When a robot's waist passes its home angle, an inductive switch on the turning part must see metal on the fixed part. Design that metal target.

- Angles and radii are from the turning axis.
- The switch has a 12 mm face at radius 249 mm, looking down. It senses any metal within 4 mm.
- It must see the target from -49° to -11°.
- A second switch, with the same face at radius 209 mm, must never see it.
- Fixing: two M12 screws of a bearing ring at radius 227.5 mm, at -37.5° and -22.5°. They already carry 10 mm spacers, whose tops lie 5 mm below the switch faces.
- A turning neck fills the space inside radius 195 mm.
- No load but vibration; dusty air. 40 a year.

Since the switch reads any metal, I can choose the sheet for the dust: 304 stainless needs no paint that could wear or build up in the gap. It is laser-cut flat from 3 mm, with no bend to set. On the 10 mm spacers that leaves 5 - 3 = 2 mm to the switch, half its range.

The shape is an arc from -49° to -11°. Its outer edge, at 257 mm, passes 2 mm beyond the switch's face. Its inner edge, at 217 mm, stays 2 mm outside the second switch's face, which ends at 215.

The screws lie between the two switch tracks. Their 18 mm heads reach from 218.5 to 236.5 mm, so they pass beside both faces. The 13.5 mm holes let the flag settle on screws that the ring has already placed. Corners are rounded to 4 mm.

The part in build123d (millimetres):

```python
"""Zero flag."""

import math
from build123d import *

def polar(length, angle):
    return Vector(length * math.cos(math.radians(angle)), length * math.sin(math.radians(angle)))


def ring(circle, count, start=0):
    return [tuple(polar(circle / 2, start + 360 * k / count))[:2] for k in range(count)]


CLEAR = {3: 3.4, 4: 4.5, 5: 5.5, 6: 6.6, 8: 9, 10: 11, 12: 13.5, 16: 17.5}
SLEW_OUTER_BOLTS = ring(455, 24, 7.5)
FLAG_T = 3
ZERO_FLAG = dict(bolts=SLEW_OUTER_BOLTS[21:23], radii=(217, 257), angles=(-49, -11))
HIGH = (Align.CENTER, Align.CENTER, Align.MAX)
UP = (0, 0, 1)


def over(z, points):
    """Places on a face that looks up."""
    return [Location((x, y, z)) for x, y in points]


def drill(places, d, depth):
    with Locations(*places):
        Cylinder(d / 2, depth, align=HIGH, mode=Mode.SUBTRACT)


def waist_flag(bolts, radii, angles):
    start, end = angles
    with BuildPart() as flag:
        with BuildSketch() as outline:
            with BuildLine():
                for r, angle in zip(radii, angles):
                    CenterArc((0, 0), r, start, end - start)
                    Line(*[polar(edge, angle) for edge in radii])
            make_face()
            fillet(outline.vertices(), 4)
        extrude(amount=FLAG_T, dir=UP)
        drill(over(FLAG_T, bolts), CLEAR[12], FLAG_T)
    return flag.part


result = waist_flag(**ZERO_FLAG)
```
